Closes the rear end of a 16 mm air cylinder. Depths are from the body's rear face.

- Bore: 18 mm wide to a depth of 3.8 mm, then a 30 degree cone down to 17 mm.
- A DIN 472 18 x 1 retaining ring holds the cap; its groove ends at a depth of 2.9 mm. The ring must always spring in without force on the cap.
- Seal: O-ring 14.5 x 1.5 mm, on the 17 mm bore.
- An air passage 3 mm across, centred at a depth of 10 mm, must stay open. The piston comes to 11.9 mm.
- Pressure: 0.7 MPa in use, 1.05 MPa at proof, which pushes the cap out with 238 N.
- It is fitted by hand and must come out for service.
- Filtered air, indoors. 6,000 a year.

238 N on a plug this size is a light load, so a plastic will do. I choose acetal, which doesn't corrode and is light. I turn it from rod rather than mould it, because a mould's parting seam would cross the O-ring groove and leak.

The cap is solid and 5.5 mm long, so it ends just before the air passage. Its flange is 17.85 mm across and its plug 16.85 mm, with a cone between them to match the bore. The cone stops the cap from going in too far, yet leaves 0.2 mm of extra depth, so the ring always finds its groove. Air then pushes the cap back against the ring.

The groove's root is 14.6 mm, which squeezes the 1.5 mm cord by 0.3 mm. The 2 mm of acetal outside the groove carries the proof load in shear: 238 / (π × 14.6 × 2) = 2.6 MPa.

The model, in CadQuery:

```python
"""Head cap. Origin: the outer face. The air holds it against its ring; its flange keeps it from going in too far."""

from math import radians, tan
import cadquery as cq

EDGE = 0.3  # broken edges
LEAD_ANGLE = 30  # of the cones and the lead-in, from the axis
LEAD = tan(radians(LEAD_ANGLE))
MOUTH_D, SEAT_D = 18, 17
RING_GROOVE_W = 1.1
RING_LAND = 1.5
RING_IN = EDGE + RING_LAND + RING_GROOVE_W
REAR_MOUTH = 3.8
CONE_L = (MOUTH_D - SEAT_D) / 2 / LEAD
CLOSURE_PLAY = 0.2  # the cap can go this much deeper, so that its ring always springs in
ORING_GROOVE_D = 14.6
ORING_GROOVE_W = 2
CAP_GROOVE = 2
CAP_L, CAP_PLAY = 5.5, 0.15
CAP_CONE = REAR_MOUTH - RING_IN + CAP_PLAY / 2 / LEAD - CLOSURE_PLAY


def half_section(*points):
    """The section of a round piece, from (radius, z) corners."""
    return cq.Workplane("XZ").polyline(points).close()


def turned(steps):
    """The section of a solid round piece, from the (diameter, z) corners of its outside."""
    return half_section((0, steps[0][1]), *[(d / 2, z) for d, z in steps], (0, steps[-1][1]))


def ring_groove(piece, start, width, root_d):
    """Cuts a groove round a piece that stands on z."""
    ring = cq.Workplane("XY", origin=(0, 0, start)).circle(SEAT_D).circle(root_d / 2).extrude(width)
    return piece.cut(ring)


def cap_steps():
    """The outside of the head cap."""
    flange, plug = MOUTH_D - CAP_PLAY, SEAT_D - CAP_PLAY
    return [(flange, 0), (flange, CAP_CONE), (plug, CAP_CONE + CONE_L), (plug, CAP_L - EDGE / LEAD), (plug - 2 * EDGE, CAP_L)]


cap = turned(cap_steps()).revolve(360, (0, 0, 0), (0, 1, 0))
cap = ring_groove(cap, CAP_GROOVE, ORING_GROOVE_W, ORING_GROOVE_D)

result = cap
```
